Four of these carry a drone's power distribution board above its aluminium motor plate, 2,400 a year. Plate and board have matching 3.2 mm holes on a 30.5 mm square; an M3 screw comes up through plate, post and the 1.6 mm board into a 4 mm high lock nut, and its tip ends 11 mm above the plate. Soldered wire ends, at battery voltage, stand up to 2 mm below the board, the board's edge is 6.7 mm from each hole's centre, and the screw is tightened to 0.2 N m, about 330 N.

Live solder joints must not touch the plate, so the post sets a gap and must not conduct. Acetal does both and turns cleanly from rod.

A height of 3 mm leaves 1 mm under the longest joint. Post, board and nut then come to 8.6 mm, so the screw still passes fully through the nut.

The bore is a plain 3.2 mm, the same as the holes above and below. The screw clamps the whole stack, and a thread here would only fight the nut. The outside is 6 mm, well within the board's edge, with 0.3 mm chamfers.

The end faces carry the clamp: π/4 × (5.4² − 3.2²) = 14.9 mm², so 330 N gives 22 MPa, about a third of acetal's yield. The plastic will creep a little, which the lock nut tolerates without coming loose.

CAD program (build123d, mm):

```python
"""Board post."""

import math
from build123d import *

POST_H = 3
SPACER_D = 6
M3_CLEAR = 3.2
UP = (Align.CENTER, Align.CENTER, Align.MIN)
CUT = Mode.SUBTRACT


def outline(corners, plane=Plane.XY, inset=0):
    """A sketch through corners (x, y) or (x, y, radius)."""
    points = [c[:2] for c in corners]
    if sum(a[0] * b[1] - a[1] * b[0] for a, b in zip(points, points[1:] + points[:1])) < 0:
        points.reverse()
    with BuildSketch() as sketch:
        Polygon(*points, align=None)
        if inset:
            offset(amount=-inset, kind=Kind.INTERSECTION)
        for x, y, radius in (c for c in corners if len(c) > 2 and c[2]):
            fillet(sketch.vertices().sort_by_distance((x, y, 0))[0], max(radius - inset, 0.5) if inset else radius)
    return plane.location * sketch.sketch


def rod(d, z0, z1, at=((0, 0),), mode=Mode.ADD, axis="z"):
    """Round bosses or holes along an axis; at lists their places on the two other axes, in the order x, y, z."""
    mid = (z0 + z1) / 2
    with Locations(*({"x": (mid, a, b), "y": (a, mid, b), "z": (a, b, mid)}[axis] for a, b in at)):
        Cylinder(d / 2, abs(z1 - z0), rotation={"x": (0, 90, 0), "y": (90, 0, 0), "z": (0, 0, 0)}[axis], mode=mode)


def spin(profile, mode=Mode.ADD):
    """Revolves a profile of (radius, z) or (radius, z, corner radius) about z."""
    revolve(outline(profile, Plane.XZ), Axis.Z, mode=mode)


def drill_point(d):
    return d / 2 / math.tan(math.radians(59))


length = POST_H
bore = M3_CLEAR
depth = None

with BuildPart() as part:
    Cylinder(SPACER_D / 2, length, align=UP)
    chamfer(part.edges().filter_by(GeomType.CIRCLE), 0.3)
    if depth:
        for end, way in ((0, 1), (length, -1)):
            spin([(0, end), (bore / 2, end), (bore / 2, end + way * depth), (1.25, end + way * depth), (1.25, end + way * (depth + 1.5)),
                (0, end + way * (depth + 1.5 + drill_point(2.5)))], CUT)
    else:
        rod(bore, 0, length, mode=CUT)

result = part.part
```
